- Lever under a target drone's left aileron, through which the servo's pushrod turns it.
- Datum: the hinge line. The aileron's underside is 10.5 mm below it, flat from 4 mm behind it. The aileron is solid cedar, about 11 mm thick 28 mm behind the hinge.
- Travel is 20 degrees each way. The servo's arm is 22 mm long, turns up to 45 degrees each way and stalls at 3.2 N m.
- The rod ends in an M3 ball link, held by an M3 screw from one side only.
- At 45 m/s the air asks for 0.6 N m about the hinge.
- Outdoors, with engine vibration. 150 a year.

A stalled servo puts 3.2 / 0.022 = 145 N into the rod while its arm stands square to it. At full up travel the rod passes the servo's axis at only about 17 mm, and the pull grows to 3.2 / 0.017 = 188 N. In soft cedar the foot matters more than the blade, so it is 26 mm long and 15 mm wide, bonded and held by two 2.9 mm screws 14 mm apart. It starts 8 mm behind the hinge, on the flat of the underside.

The blade leans forward to put its eye almost straight below the hinge line, so the aileron moves nearly alike up and down. The eye is 22 mm under the aileron, which gives a lever of about 32.5 mm. Full travel then needs about 30 degrees of the servo.

Sheet of 2.5 mm with one square bend makes both faces. I choose 5052-H32 because it takes an inside radius of 2.5 mm without cracking. The rod pulls parallel to the blade, which is stiff that way. The eye takes a clinch nut, so the ball's screw needs no second tool. An M3 clinch nut has a shank of up to 4.22 mm and needs a hole of 4.25 to 4.33 mm. So the hole is 4.25 mm, with a tolerance of +0.08 mm and nothing under. A hole of 4.2 mm would be 0.05 mm too small, and the thickest shanks wouldn't enter it.

The part in CadQuery (millimetres):

```python
"""Left horn.

Drawn upside down: z = 0 is the aileron's underside, 10.5 mm below the hinge line, and z points down from it; x runs aft from the hinge.
It is shaped as the right horn, and mirrored at the end.
"""

import math
import cadquery as cq

CLINCH_HOLE = 4.25  # +0.08, nothing under: the nut's shank measures up to 4.22
LEVER_T, LEVER_R = 2.5, 2.5

HORN_ENDS, HORN_BALL, HORN_SCREWS = (8, 34), (0, 22), [(14, 9), (28, 9)]

(x0, x1), (x, z), root = HORN_ENDS, HORN_BALL, LEVER_R + LEVER_T

# The foot lies on z = 0 toward +y
foot = (
    cq.Workplane("XY")
    .polyline([(x0, 0), (x1, 0), (x1, 15), (x0, 15)])
    .close()
    .pushPoints(HORN_SCREWS)
    .circle(3.2 / 2)
    .extrude(LEVER_T)
    .edges("|Z and >Y")
    .fillet(3)
)

# A blade that leans forward from its bend to an eye over the hinge
y_mid = -(LEVER_R + LEVER_T / 2)
blade = (
    cq.Workplane("XZ", origin=(0, -LEVER_R, 0))
    .polyline([
        (x0, root),
        (x1, root),
        (x1, root + 3),
        (x + 4, z + 6),
        (x - 7, z + 6),
        (x - 7, z - 4),
        (x0, root + 5),
    ])
    .close()
    .pushPoints([HORN_BALL])
    .circle(CLINCH_HOLE / 2)
    .extrude(LEVER_T)
    .edges("|Y and (>Z or <X)")
    .fillet(4)
    .edges(cq.selectors.NearestToPointSelector((x1, y_mid, root + 3)))
    .fillet(2)
    .edges(cq.selectors.NearestToPointSelector((x0, y_mid, root + 5)))
    .fillet(3)
)

# One square bend along x, between the ends
c = math.sqrt(0.5)
bend = (
    cq.Workplane("YZ", origin=(x0, 0, 0))
    .moveTo(0, 0)
    .threePointArc((-root * c, root - root * c), (-root, root))
    .lineTo(-LEVER_R, root)
    .threePointArc((-LEVER_R * c, root - LEVER_R * c), (0, LEVER_T))
    .close()
    .extrude(x1 - x0)
)

piece = foot.union(bend).union(blade)

result = piece.mirror("XZ")
```
